This body carries two swinging fingers and their drive at the end of a robot arm. Measured along the tool from the last joint's seam, it slides over an adapter of 73.9 mm diameter at 22 to 30.5 mm, with radial M3 threads at 26.3 mm and bearings of 45, 135, 225 and 300 degrees; the fingers, 20 mm thick at their knuckles, turn on 5 mm pins at 96 mm, 23.5 mm to each side of a worm of 17 mm pitch diameter and 19 mm outside. The worm lies 14 mm off the tool's axis, driven by a motor of 32 × 45 mm with a 20 mm pilot and two M3 threads 26 mm apart, and a 12 mm thrust bearing at its tip takes up to 670 N forward. A driver of 20 × 36 × 12 mm, held by two M3 screws 29 mm apart, must fit inside, the fingers must stop at 21 degrees open, and somebody must be able to open them without power. We need 100 a year.

Motor and driver want a round, closed room, and the fingers want an open fork, so the body is a cup with a solid nose. I turn it from 6061 bar, 80 mm outside and 74 mm inside at the adapter, and then mill the nose.

The cup's floor, at 73 mm, carries the motor and the driver; below the knuckles it is 3 mm thick. The worm's bores are made through the cup's mouth in one line: 20 mm for pilot and worm, then 12.02 mm for the thrust bearing. Pilot and bearing therefore share one axis.

A slot 20.4 mm wide crosses the nose for the knuckles. It leaves a post 18 mm wide in the middle, which backs the thrust bearing. A 5 mm hole through that post lets a screwdriver turn the worm. But the hole lies midway between the fingers, so closed fingers, a held object or a caught hand bar the way to a straight screwdriver. A low offset ratchet would go in through the 30 mm between the nose and the finger tips, but a hand or an object that reaches back to the nose bars this way too. So I mill a window of 34 × 5 mm through the side nearest the worm, at 87 mm, behind whatever the fingers hold. Through it a 3 mm bar turns the worm by its hub, in strokes of 60 degrees. Each stroke opens both fingers by 2 degrees, and 12 take them from closed to wide open. At a friction of 0.2, a grip with 670 N on the worm takes 0.9 N m to loosen, or 10 N at 90 mm from the worm's axis, besides the motor's drag. The window leaves 104 mm² of wall on each side, where even the whole 670 N makes only 3.2 MPa.

I ask the worm's designer for three holes of 3.2 mm right through the hub at 87 mm, 60 degrees apart. As the worm is right-handed, the bar's outer end must move toward +y to open the fingers, and an arrow printed beside the window shows it. Before the gripper is used, a hardened steel bar, 3 mm thick and 100 mm long, must hang on the robot. Flats milled in the slot's floor meet the fingers' heels at full opening.

The fourth adapter screw stands off the square, so the gripper goes on one way only.

The model, in OpenSCAD:

```openscad
// Gripper body.

$fn = 96;
eps = 0.01;

SEAM = 0.5;
GLUE_GAP = 0.02;
TOOL_FLANGE_Z = 22;
HAND_D = 80;
HAND_BORE = 74;
HAND_L = 118;
HAND_SIDE = 32;
HAND_CHAMFER = 62;
HAND_SLOPE = [76, 109];
ADAPTER_T = 8.5;
ADAPTER_SCREW_Z = TOOL_FLANGE_Z + 4.3;
ADAPTER_SCREWS = [45, 135, 225, 300];  // one stands off the square, so that the gripper goes on one way only
WORM_X = -14;
KNUCKLE_Z = 96;
WORM_D = 17;
WORM_TEETH = 30;
KNUCKLE_Y = (WORM_D + WORM_TEETH) / 2;
GRIP_FACE = 73;
GRIP_WALL = 3;
GRIP_MOTOR_PILOT = 20;
GRIP_MOTOR_PCD = 26;
NOSE_POST = [108, 9];
GRIP_DRIVER_X = 14;
GRIP_DRIVER_SCREW = 14.5;
GRIP_DRIVER_EAR = 3;
KNUCKLE_H = 20;
FINGER_PIN = 5;
THRUST_BEARING = [6, 12, 4.5];
SCREW = 3;
PITCH = 0.5;
CLEAR = 3.4;
SUNK_HEAD = 2.24;
SUNK_BY = 0.1;

KNUCKLE_GAP = KNUCKLE_H + 0.4;
WORM_END = 113;
KNUCKLE_HOLE = FINGER_PIN - 0.02;
KNUCKLE_DEPTH = 37.5;
KNUCKLE_SINK = 8;
SLOT_CORNER = 5.2;
WORM_BORES = [[GRIP_MOTOR_PILOT, NOSE_POST[0] + 0.3], [THRUST_BEARING[1] + GLUE_GAP, WORM_END], [7, WORM_END + 1]];  // each diameter goes up to this z
RELEASE_HOLE = 5;
RELEASE_WINDOW = [34, 5];  // behind the fingers, a 3 mm bar turns the worm by the cross holes in its hub
RELEASE_Z = 87;
STOP_FACE = [KNUCKLE_GAP, 40, 5.2];  // the slot's floor is milled flat here, for the fingers' heels
STOP_FACE_Y = 36;
HAND_POCKET = [14, 0];
HAND_POCKET_D = 22;
HAND_POCKET_DEPTH = 9;

post_z = NOSE_POST[0];
post_y = NOSE_POST[1];
slot_z = GRIP_FACE + GRIP_WALL;


// A round solid from its outline (diameter, z).
module turned(outline) {
    rotate_extrude() polygon([for (p = outline) [p[0] / 2, p[1]]]);
}

module drill(d, depth, above = eps) {
    translate([0, 0, -depth]) cylinder(d = d, h = depth + above);
}

// Clearance hole with a 90 degree seat for ISO 10642.
module countersink(depth, above = 0.5) {
    head = SUNK_HEAD * SCREW + 2 * SUNK_BY;
    turned([[0, above], [head + 2 * above, above], [CLEAR, (CLEAR - head) / 2], [CLEAR, -depth], [0, -depth]]);
}

// Blind thread for a screw that goes in so far: run-out for the tap, and the drill's point.
module tap(engaged) {
    thread = engaged + 1.5 * PITCH + 0.1;
    core = SCREW - PITCH;
    floor_z = thread + 1.5 * PITCH + 0.1;
    turned([[0, 0.5], [SCREW, 0.5], [SCREW, -thread], [core, -thread], [core, -floor_z], [0, -floor_z - core * 0.18]]);
}

// Places a hole that goes up into the grip's face.
module on_grip_face(x, y) {
    translate([x, y, GRIP_FACE]) rotate([180, 0, 0]) children();
}

module rounded_rectangle(x, y, r) {
    offset(r = r) square([x - 2 * r, y - 2 * r], center = true);
}

module shell() {
    r = HAND_D / 2;
    bore = HAND_BORE / 2;
    z = SEAM / 2;
    rotate_extrude($fn = 288) polygon([
        [bore, z + 0.4], [bore + 0.4, z],
        [r - 0.3, z], [r, z + 0.3],
        [r, HAND_L], [0, HAND_L], [0, GRIP_FACE],
        [bore - 5.5, GRIP_FACE], [bore - 5.5, GRIP_FACE - 4],
        [bore - 0.5, HAND_CHAMFER - 5], [bore - 0.5, TOOL_FLANGE_Z + ADAPTER_T],
        [bore, TOOL_FLANGE_Z + ADAPTER_T]
    ]);
}

// The body's outline from above (y, z): it narrows to the knuckles, and again to the nose.
module hand_plan() {
    half = [[HAND_D / 2 + 1, 0], [HAND_D / 2 + 1, HAND_CHAMFER - 2], [HAND_SIDE, HAND_SLOPE[0]],
            [HAND_SIDE, KNUCKLE_Z + 2], [HAND_SIDE - 21, HAND_L]];
    offset(r = -12, $fn = 192) offset(delta = 12)
        polygon(concat(half, [for (k = [len(half) - 1 : -1 : 0]) [-half[k][0], half[k][1]]]));
}

// What the sloping top takes off, from the side (x, z).
module hand_slope() {
    start = HAND_SLOPE[0];
    top = start + (HAND_SLOPE[1] - start) * 1.5;
    r = HAND_D / 2;
    polygon([[r, start], [r + 1, start], [r + 1, top], [-r / 2, top]]);
}

module slot_section(length) {
    translate([WORM_X, slot_z + length / 2]) rounded_rectangle(KNUCKLE_GAP, length, SLOT_CORNER);
}

// The knuckles' slot leaves a post in the nose.
module knuckle_slot() {
    rotate([90, 0, 0]) linear_extrude(2 * post_y + 2 * eps, center = true) slot_section(post_z - slot_z);
    for (side = [-1, 1])
        translate([0, side * (post_y + HAND_D / 2), 0])
            rotate([90, 0, 0]) linear_extrude(HAND_D, center = true) slot_section(HAND_L);
    for (side = [-1, 1])
        translate([WORM_X, side * STOP_FACE_Y, slot_z])
            linear_extrude(SLOT_CORNER + eps) rounded_rectangle(STOP_FACE[0], STOP_FACE[1], STOP_FACE[2]);
}

// An arrow printed beside this window points toward +y, the way that opens the fingers.
module release_window() {
    translate([WORM_X - HAND_D, 0, RELEASE_Z]) rotate([90, 0, 90]) linear_extrude(HAND_D) hull()
        for (side = [-1, 1])
            translate([side * (RELEASE_WINDOW[0] - RELEASE_WINDOW[1]) / 2, 0]) circle(d = RELEASE_WINDOW[1]);
}

module knuckle_hole() {
    turned([[0, 8], [KNUCKLE_SINK, 8], [KNUCKLE_SINK, 0], [KNUCKLE_HOLE, 0], [KNUCKLE_HOLE, -KNUCKLE_DEPTH],
            [4.8, -KNUCKLE_DEPTH], [4.8, -KNUCKLE_DEPTH - 0.6], [0, -KNUCKLE_DEPTH - 1.5]]);
}

difference() {
    intersection() {
        shell();
        rotate([90, 0, 90]) linear_extrude(2 * HAND_D, center = true) hand_plan();
    }
    rotate([90, 0, 0]) linear_extrude(2 * HAND_D, center = true) hand_slope();
    knuckle_slot();
    translate([WORM_X, 0, HAND_L]) drill(RELEASE_HOLE, HAND_L - WORM_END);
    release_window();
    for (side = [-1, 1])
        on_grip_face(GRIP_DRIVER_X, side * GRIP_DRIVER_SCREW) tap(8 - GRIP_DRIVER_EAR);
    for (bore = WORM_BORES)
        on_grip_face(WORM_X, 0) drill(bore[0], bore[1] - GRIP_FACE);
    for (side = [-1, 1])
        on_grip_face(WORM_X, side * GRIP_MOTOR_PCD / 2) drill(CLEAR, GRIP_WALL + eps);
    on_grip_face(HAND_POCKET[0], HAND_POCKET[1]) drill(HAND_POCKET_D, HAND_POCKET_DEPTH);
    for (side = [-1, 1])
        translate([WORM_X - 15, side * KNUCKLE_Y, KNUCKLE_Z]) rotate([0, -90, 0]) knuckle_hole();
    for (a = ADAPTER_SCREWS)
        rotate([0, 0, a]) translate([HAND_D / 2, 0, ADAPTER_SCREW_Z]) rotate([0, 90, 0])
            countersink((HAND_D - HAND_BORE) / 2 + 0.5);
}
```
